Behind the battery of a toy quadcopter, between the cell's end and the inside of the battery door, a part is needed that keeps the 15.5 g cell against its front stops in flight and softens its blow in a 1 m fall. The gap is 9.3 mm with the usual 42 mm cell, but cells from 41 to 44 mm must fit; the door offers a recess 11.6 mm wide and 1.6 mm deep, and a shelf above and the battery plug below leave 4.1 mm of height. The door is opened for every charge, a few hundred times, and 100,000 craft are built a year.

A spring that also absorbs a blow, in a gap that varies by 3 mm, suggests foam. Closed-cell EVA is firmer than a soft sponge and recovers after each opening; the block is die cut from 4 mm sheet, which just fits the height.

Its free length is 11.3 mm, set by the shortest cell. A 41 mm cell leaves a gap of 10.3 mm; a block of that length would only just touch it, and nothing would press that cell on its stops. With 1 mm more it is squeezed by 1 mm, just under a tenth, where this foam gives some 0.045 N/mm²: over a mean section of 51 mm² that is about 2.3 N, against a cell weight of 0.15 N. A 42 mm cell squeezes it by 2 mm, which takes about 0.06 N/mm² or 3 N, and a 44 mm cell by 4 mm, about a third, which takes about 0.1 N/mm² or 5 N.

In a 1 m fall onto the tail the cell brings 0.15 N x 1 m = 0.15 J. The battery plug, 6 mm long, lies in the same gap, so a 42 mm cell can move back only 9.3 - 6 = 3.3 mm before it jams the plug against the door. Over that way, at a mean of about 0.09 N/mm², the foam takes 51 x 3.3 x 0.09 = 15 N mm, or 0.015 J. So it softens only the start of the blow; if the craft stopped dead, the pouch would strike the hard plug. The propeller guards, which land first, must give for the rest, and a drop of the whole craft onto its tail has to show that they do and that the plug doesn't dent the pouch, also with a 44 mm cell, which can move only 1.3 mm.

The outline widens from 10.6 mm at the door, where it must enter the recess, to 15 mm at the cell, where it spreads the load on the pouch. It is stuck to the door, so it can't be lost.

The model, in CadQuery:

```python
"""Door buffer. A foam block between door and cell, which takes up the cell's length and softens the start of its blow in a crash."""

import cadquery as cq

CELL_L = 42
CELL_Y = 2.7
CELL_REAR = CELL_Y - CELL_L / 2
DOOR_BLOCK_Y = -28.8
DOOR_WALL = 1.2
BUFFER_W = (10.6, 15)
BUFFER_T = 4
BUFFER_CORNER = 0.6
BUFFER_SQUEEZE = 2  # with a 42 mm cell; a 41 mm cell still squeezes it by 1
BUFFER_Y = DOOR_BLOCK_Y + DOOR_WALL
BUFFER_L = CELL_REAR - BUFFER_Y + BUFFER_SQUEEZE


def buffer_corners():
    return [(-BUFFER_W[0] / 2, 0), (BUFFER_W[0] / 2, 0), (BUFFER_W[1] / 2, BUFFER_L), (-BUFFER_W[1] / 2, BUFFER_L)]


result = (
    cq.Workplane("XY")
    .polyline(buffer_corners())
    .close()
    .extrude(BUFFER_T)
    .edges("|Z")
    .fillet(BUFFER_CORNER)
)
```
